This bar bridges a food mill's bowl, guides the crank shaft and holds the blade's spring down; a cook frees it by pressing it down and turning it. Heights are from its top face when latched. The bowl's bore has a radius of 95 mm. On opposite sides an arch is pressed inward, its lower edge at height 0 and 91.2 to 91.9 mm from the axis; behind it is a pocket open below, 12.5 mm high and 13 mm wide at the wall, narrowing inward. The bar must stop on these edges and not turn. At the centre a 6 mm rod turns and slides, pushing sideways with up to 133 N. A spring 12.4 mm across pushes up at 2.2 mm below zero with 23 to 43 N, and stops on the rod, 8.6 mm across, come up to 4 mm below zero. The blade rises to 13 mm below zero. 100,000 a year, washed by machine.

The spring bends the bar: 43/2 × 91.5 mm is 2.0 Nm. A flat strip of 1.2 mm sheet, 26.5 mm wide with a 6.3 mm hole for the rod, would see about 400 MPa, well over the 230 of soft stainless 304. Flanges turned down to 6.5 mm bring it to about 90 MPa and stay clear of the blade. They taper to 4 mm at the ends, where the bending is small.

Each end turns up into a tab 8.5 mm wide and 6 mm high, its outer face 94.1 mm from the axis. It rises behind the arch while the flat at its foot stops on the arch's edge. The pocket's sides keep the bar from turning.

A panel sunk by 1 mm puts the spring's seat at the right height. From it a neck with a 6.3 mm bore is flanged down. Its 1.2 mm land takes 133 N at about 18 MPa, and its lower end meets the rod's stops. Everything is pressed from one blank, with no bush to buy.

The part in CadQuery (millimetres):

```python
"""Crossbar."""

import cadquery as cq
from math import radians, tan

RIM_R = 100
BEARING_HOLE = 6.3
BAR_T = 1.2
BAR_W, BAR_END_W = 26.5, 12.5
FLANGE_Y, FLANGE_H, FLANGE_DRAFT = 91, 6.5, 10
FLANGE_END_H = 4
PANEL_W, PANEL_END_W, PANEL_Y, PANEL_DEPTH, PANEL_DRAFT = 18, 6, 87, 1, 60
BAR_NECK, BAR_NECK_T = 1.8, 0.6  # the upper bearing, flanged down from the panel
TAB_W, TAB_H, TAB_Y = 8.5, 6, 94.1
SPRING_D = 12.4
NECK_R = SPRING_D / 2  # the neck has run out into flat sheet here


def neck(t, wall, height, z):
    """A bearing's neck, flanged from a pilot hole and ironed to its wall; it hangs by height under sheet of thickness t at z."""
    bore = BEARING_HOLE / 2
    mouth_r = t + wall
    return (
        cq.Workplane("XZ")
        .moveTo(bore, z - height)
        .lineTo(bore + wall, z - height)
        .lineTo(bore + wall, z - t)
        .tangentArcPoint((t, t))
        .lineTo(NECK_R, z)
        .lineTo(NECK_R, z + t)
        .lineTo(bore + mouth_r, z + t)
        .tangentArcPoint((-mouth_r, -mouth_r))
        .close()
        .revolve(360, (0, 0, 0), (0, 1, 0))
    )


def lozenge(width, end_width, length):
    """Widest at the middle, end_width at y = +-length."""
    points = [
        (width / 2, 0), (end_width / 2, length), (-end_width / 2, length),
        (-width / 2, 0), (-end_width / 2, -length), (end_width / 2, -length),
    ]
    return cq.Sketch().polygon(points + points[:1]).vertices("<X or >X").fillet(80).reset()


def drafted(plan, z, depth, draft):
    """The plan taken down from z by depth, narrowing by the draft angle."""
    top = plan.reset().wires().val()
    bottom = top.offset2D(-depth * tan(radians(draft)), "intersection")[0]
    solid = cq.Solid.makeLoft([
        top.moved(cq.Location((0, 0, z))),
        bottom.moved(cq.Location((0, 0, z - depth))),
    ])
    return cq.Workplane(obj=solid)


def bar_form(under):
    """All that lies below the crossbar's top face (under = 0) or its underside (under = BAR_T)."""
    inset, outset = (under * tan(radians(45 - draft / 2)) for draft in (FLANGE_DRAFT, PANEL_DRAFT))
    plan = lozenge(BAR_W - 2 * inset, BAR_END_W - 2 * inset, RIM_R)
    panel = (
        lozenge(PANEL_W + 2 * outset, PANEL_END_W + 2 * outset, PANEL_Y + outset)
        .vertices("<Y or >Y")
        .fillet(0.45 * PANEL_END_W + outset)
    )
    return (
        drafted(plan, -under, 2 * FLANGE_H, -FLANGE_DRAFT)
        .faces(">Z")
        .edges()
        .filter(lambda e: abs(e.Center().x) > 1)
        .fillet(2 * BAR_T - under)
        .cut(drafted(panel, -under, PANEL_DEPTH, PANEL_DRAFT))
    )


side_view = (
    cq.Workplane("YZ")
    .polyline([
        (0, -FLANGE_H), (FLANGE_Y, -FLANGE_END_H), (FLANGE_Y, TAB_H),
        (-FLANGE_Y, TAB_H), (-FLANGE_Y, -FLANGE_END_H),
    ])
    .close()
    .extrude(BAR_W, both=True)
)

tab = (
    cq.Workplane("YZ")
    .moveTo(FLANGE_Y, -BAR_T)
    .lineTo(TAB_Y - 2 * BAR_T, -BAR_T)
    .tangentArcPoint((2 * BAR_T, 2 * BAR_T))
    .lineTo(TAB_Y, TAB_H)
    .lineTo(TAB_Y - BAR_T, TAB_H)
    .lineTo(TAB_Y - BAR_T, BAR_T)
    .tangentArcPoint((-BAR_T, -BAR_T))
    .lineTo(FLANGE_Y, 0)
    .close()
    .extrude(TAB_W / 2, both=True)
)

bar = (
    bar_form(0)
    .cut(bar_form(BAR_T))
    .intersect(side_view)
    .union(tab)
    .union(tab.mirror("XZ"))
    .faces(">Z")
    .edges("|Y")
    .fillet(1.5)
    .cut(cq.Workplane("XY").circle(NECK_R).extrude(BAR_W, both=True))
    .union(neck(BAR_T, BAR_NECK_T, BAR_NECK, -PANEL_DEPTH - BAR_T))
)

result = bar
```
